This part closes the open side of a turning motor housing and carries one of the wheel's two bearings. Depths run from the housing's end face, plus outward.

- Housing: register bore 115, and six M4 threads at radius 61.5, 60° apart. The screws must not stand proud.
- Tyre: its side has a recess of radius 68.9, and the cover must press on the rubber inside it, which stands at +1.5 when free.
- Bearing: 35 outside, 10 wide, from +1 to -9. Its outer ring turns with the cover and must be held both ways.
- Shaft: 17 mm, with a retaining ring 24 across from +1 to +2. A 30 × 7 seal goes outside that.

Stay within +15. Inward, fixed wiring begins at -14 inside radius 23 and at -9 beyond it. The bearing carries 260 N, and three times that in knocks. It is used in rain and grit; 50,000 a year.

Bearing, seal and register must share one axis, so the cover is die cast in A380 and its seats are then turned. A 114.96 spigot, 4 deep, centres it in the housing.

The plate is 3 mm thick. Six ribs run from the bearing's boss to the spigot, 7 high at the boss and 2.5 further out, so they carry the bearing's load and stay clear of the wiring.

The bearing's seat is 34.98, a light press for a ring that turns under load. The ring lies between a shoulder at +1 and a circlip in a 37 mm groove, which holds it both ways. The seal sits in a 30 mm bore, entered from outside. A 27 mm opening behind it clears the shaft's ring. This needs a boss that reaches +10, with sloping sides.

The rim, of radius 68.2, presses on the tyre and clears its recess by 0.7. Its 4 mm thickness sinks the six countersunk heads.

The model, in build123d:

```python
"""Cover. The housing's end face is at z = -40 and outward is -Z, so a depth in the brief is -40 - z."""

import math
from build123d import *

RIM_R = 68.2
FACE_Z = 44
SPOKE_ANGLE = 60
WALL = 3
DRUM_END_Z = -40
CORE_DRAFT = 1.5
REGISTER_D = 115
BEARING_BOSS_R = 21
ROOT_R = 0.8  # at the roots of the cast ribs
LEAD_IN = 0.5
COVER_Z = -FACE_Z
COVER_BOSS_Z = -50
COVER_BOSS_R = (18.5, 26)  # top and foot
SPIGOT_D = REGISTER_D - 0.04
SPIGOT_H = 4
COVER_RIBS = 6
SCREWS = 6
SCREW_CIRCLE_R = 61.5
SCREW_ANGLE = SPOKE_ANGLE - 30  # halfway between two ribs
SCREW_HEAD_D = 9
SCREW_CLEAR_D = 4.5
COVER_BEARING = (17, 35, 10, 22.8, 4.8)  # 6003-2RS
BEARING_SEAT_D = 34.98  # the middle of 35 N6: the outer rings turn under the load
COVER_BEARING_Z = -41
COLLAR_Z = COVER_BEARING_Z + COVER_BEARING[2]
SEAL_D = 30
SEAL_STOP_Z = COVER_BOSS_Z + 7.3
SEAL_LEAD_IN = (0.35, 1)  # across and along
SEAL_STOP_D = 27
BORE_CLIP_GROOVE_D, BORE_CLIP_GROOVE_W, BORE_CLIP_T, BORE_CLIP_EDGE = 37, 1.6, 1.5, 3  # DIN 472 35 x 1.5
CLIP_PLAY = 0.05  # each ring of the cover bearing lies between a shoulder and a circlip, with 0.01 to 0.27 to spare
BORE_CLIP_WALL_Z = COLLAR_Z + BORE_CLIP_T + CLIP_PLAY
COVER_MOUTH_Z = BORE_CLIP_WALL_Z + BORE_CLIP_EDGE


def tan(degrees):
    return math.tan(math.radians(degrees))


def polar(radius, degrees, z=0):
    return Vector(radius, 0, z).rotate(Axis.Z, degrees)


def section(points, rounds=()):
    """A half section through (radius, z) points, to revolve about Z; rounds lists (point, radius) of rounded corners."""
    with BuildSketch() as sketch:
        with BuildLine():
            Polyline(*points, close=True)
        make_face()
        for corner, radius in rounds:
            fillet(sketch.vertices().sort_by_distance((*corner, 0))[0], radius)
    return Plane.XZ * sketch.sketch


def screw_places(z):
    return [polar(SCREW_CIRCLE_R, SCREW_ANGLE + 360 * k / SCREWS, z) for k in range(SCREWS)]


spigot, bearing, seal, stop = SPIGOT_D / 2, BEARING_SEAT_D / 2, SEAL_D / 2, SEAL_STOP_D / 2
plate, spigot_top, mouth = COVER_Z + WALL, DRUM_END_Z + SPIGOT_H, COVER_MOUTH_Z
boss_root, spigot_root = (BEARING_BOSS_R + (mouth - plate) * tan(CORE_DRAFT), plate), (spigot - WALL - 0.4, plate)
with BuildPart() as cover:
    revolve(section([
        (seal + SEAL_LEAD_IN[0], COVER_BOSS_Z), (COVER_BOSS_R[0], COVER_BOSS_Z), (COVER_BOSS_R[1], COVER_Z), (RIM_R - LEAD_IN, COVER_Z), (RIM_R, COVER_Z + LEAD_IN), (RIM_R, DRUM_END_Z),
        (spigot, DRUM_END_Z), (spigot, spigot_top - LEAD_IN), (spigot - LEAD_IN, spigot_top), (spigot - WALL, spigot_top), spigot_root, boss_root,
        (BEARING_BOSS_R, mouth), (bearing + LEAD_IN, mouth), (bearing, mouth - LEAD_IN), (bearing, COVER_BEARING_Z), (stop, COVER_BEARING_Z),
        (stop, SEAL_STOP_Z), (seal, SEAL_STOP_Z), (seal, COVER_BOSS_Z + SEAL_LEAD_IN[1]),
    ], [(boss_root, 1.5), (spigot_root, 1)]), Axis.Z)
    with BuildSketch(Plane.XY.offset(BORE_CLIP_WALL_Z)):
        Circle(BORE_CLIP_GROOVE_D / 2)
    extrude(amount=-BORE_CLIP_GROOVE_W, mode=Mode.SUBTRACT)
    for k in range(COVER_RIBS):
        for x, top in ((BEARING_BOSS_R - 1, plate + 7), (32, plate + 2.5), (spigot - WALL + 1, plate + 2.5)):
            half = 1.4 - (top - plate) * tan(4)
            with BuildSketch(Plane.YZ.rotated((0, 0, 360 * k / COVER_RIBS)).offset(x)):
                Polygon((-1.4, plate - 0.5), (1.4, plate - 0.5), (half, top), (-half, top), align=None)
        loft(ruled=True)
    fillet(cover.edges().filter_by(GeomType.LINE).filter_by_position(Axis.Z, plate - 0.01, plate + 0.01).filter_by(lambda edge: edge.length > 20), ROOT_R)
    with Locations(*[Pos(place) * Rot(180, 0, 0) for place in screw_places(COVER_Z)]):
        CounterSinkHole(SCREW_CLEAR_D / 2, SCREW_HEAD_D / 2, 6, 90)

result = cover.part
```
